- One half of a U-shaped magnet track section, slot downward; it carries magnets and returns their flux.
- Datum: slot's middle plane y = 0 (inner half at +y), track's underside z = 0, section's middle x = 0.
- Twenty magnets, 7 × 25 × 3 mm, are glued on at 8 mm pitch, centred at z 12.7, inner faces at y -2.4. Gap field is about 0.65 T.
- A moving coil blade, 3.6 mm thick, reaches z 28.3.
- The inner half meets it at y = 4, above the slot. At z 33.5 that half has M3 threads at x ±16, ±48 and ±72, and 3 mm dowels pass at x ±56.
- M3 screws into the beam behind pass through both halves at x 0, ±32 and ±64, z 33.5.
- The halves attract with 300 N, and a jig must hold this one while they close.
- Sections repeat every 160 mm. A moving plate passes at y -10.5, and the screw heads on it at y -9.35.
- 600 a year.

Flux needs steel, so this is S235, milled and nickel-plated. The cheek is 2.6 mm thick. Much of the flux runs from each magnet to its neighbours without crossing the gap, so the cheek carries more than the gap field shows. At the magnets' backs the field is about 1.05 T, and half a magnet's flux gives 1.05 × 3.5 / 2.6 = 1.4 T in the cheek, below saturation at about 2 T. Level with the magnets' upper ends their pull gives 300 × 12.5 / (159.5 × 2.6² / 6) = 21 MPa, and the cheek's edge moves about 0.02 mm.

Cheek and back are one piece. The back is 12 mm wide and 9 mm high, and its underside clears the blade by 0.7 mm.

Ribs 0.5 mm high form seats 7.1 mm wide, and a ledge locates the magnets' upper ends, so the pitch needs no gauge. Seats, joint face and dowel holes are cut in one set-up.

All screw heads sink into the outer face, clear of the passing plate. Two shallow 3 mm holes in the top take the closing jig. A length of 159.5 mm leaves 0.5 mm between sections, so their errors don't add up.

The part in build123d (millimetres):

```python
"""Outer yoke. Cheek and spacer in one: the track's back has no seam near its face.

The brief's datum lies at (0, -23, 26) here; the axes point the same way."""

from build123d import *

NEAR = (0, -1, 0)
FAR = (0, 1, 0)
DOWN = (0, 0, -1)
CLEARANCE = {2.5: 2.7, 3: 3.4, 4: 4.5, 5: 5.5}
COUNTERBORE = {3: 6.5, 4: 7.5, 5: 9.5}
LEAD_IN = 0.3
RAIL_SEAT = 64
SECTION = 160
SEAM = 0.5
TRACK_SEAT, TRACK_W, TRACK_H = -15, 16, 38
TRACK_TOP = RAIL_SEAT
TRACK_FACE = TRACK_SEAT - TRACK_W
TRACK_BOTTOM = TRACK_TOP - TRACK_H
CHEEK, BACK, INNER_W = 2.6, 9, 4  # the yokes' cheeks, their closed back, and the inner yoke's share of it
SLOT_TOP, YOKE_SPLIT, TRACK_SCREW_Z = TRACK_TOP - BACK, TRACK_SEAT - INNER_W, TRACK_TOP - BACK / 2
YOKE_SCREW_X, YOKE_SINK = (-72, -48, -16, 16, 48, 72), 3.2
MOUNT_X = tuple(32 * k for k in range(-2, 3))
MOUNT_SINK = 5
JIG_HOLES, JIG_D, JIG_DEPTH = [(x, -22, TRACK_TOP) for x in (-24, 24)], 3, 1
POLE, MAGNET, MAGNET_Z = 8, (7, 3, 25), 38.7  # pole pitch and magnets: neighbours alternate, and north faces south across the gap
MAGNET_X = [POLE * (k + 0.5) - SECTION / 2 for k in range(SECTION // POLE)]
SEAT_W, RIB_H, RIB_TOP, SEAT_TOP = MAGNET[0] + 0.1, 0.5, 45, MAGNET_Z + MAGNET[2] / 2  # each magnet lies between ribs and against a ledge
TRACK_DOWEL_X = (-56, 56)
DOWEL_DEPTH = 6


def slab(x, y, z, mode=Mode.ADD):
    """A box between the given pairs of coordinates."""
    with Locations((sum(x) / 2, sum(y) / 2, sum(z) / 2)):
        Box(abs(x[1] - x[0]), abs(y[1] - y[0]), abs(z[1] - z[0]), mode=mode)


def about(middle, size):
    return middle - size / 2, middle + size / 2


def facing(point, way):
    """The place of a piece at point, with its z along way."""
    return Plane(point, z_dir=way).location


def turned(*profile):
    """A solid of revolution about z, from its half section (r, z)."""
    with BuildPart() as solid:
        with BuildSketch(Plane.XZ):
            Polygon(*profile, align=None)
        revolve(axis=Axis.Z)
    return solid.part


def holes(points, way, *steps, lead_in=0):
    """Holes that enter at the points and run along way; each step is a diameter and the depth at which it ends."""
    r = steps[0][0] / 2
    profile, top = ([(0, 0), (r + lead_in, 0)] if lead_in else [(0, 0)]), lead_in
    for d, depth in steps:
        profile += [(d / 2, top), (d / 2, depth)]
        top = depth
    tool = turned(*profile, (0, top))
    with Locations(*[facing(p, way) for p in points]):
        add(tool, mode=Mode.SUBTRACT)


def counterbored(points, way, d, sink, depth):
    holes(points, way, (COUNTERBORE[d], sink), (CLEARANCE[d], depth))


def reamed(points, way, d=3, depth=DOWEL_DEPTH):
    holes(points, way, (d, depth), (d - 0.2, depth + 1), lead_in=LEAD_IN)


def magnet_seats(cheek, way):
    """Ribs between the magnets and a ledge above them, on the cheek's face at that y."""
    high = (cheek, cheek + way * RIB_H)
    slab(about(0, SECTION - SEAM), high, (SEAT_TOP, SLOT_TOP))
    with BuildSketch(Plane.XZ.offset(-cheek)) as ribs:
        with Locations(*[(x + POLE / 2, TRACK_BOTTOM) for x in MAGNET_X[:-1]]):
            Rectangle(POLE - SEAT_W, RIB_TOP - TRACK_BOTTOM, align=(Align.CENTER, Align.MIN))
    extrude(ribs.sketch, amount=-way * RIB_H)


with BuildPart() as yoke:
    with BuildSketch(Plane.YZ):
        Polygon((TRACK_FACE, TRACK_BOTTOM), (TRACK_FACE + CHEEK, TRACK_BOTTOM), (TRACK_FACE + CHEEK, SLOT_TOP), (YOKE_SPLIT, SLOT_TOP),
                (YOKE_SPLIT, TRACK_TOP), (TRACK_FACE, TRACK_TOP), align=None)
    extrude(amount=(SECTION - SEAM) / 2, both=True)
    magnet_seats(TRACK_FACE + CHEEK, 1)
    reamed([(x, YOKE_SPLIT, TRACK_SCREW_Z) for x in TRACK_DOWEL_X], NEAR)
    for places, sink in ((YOKE_SCREW_X, YOKE_SINK), (MOUNT_X, MOUNT_SINK)):
        counterbored([(x, TRACK_FACE, TRACK_SCREW_Z) for x in places], FAR, 3, sink, TRACK_W)
    holes(JIG_HOLES, DOWN, (JIG_D, JIG_DEPTH))

result = yoke.part
```
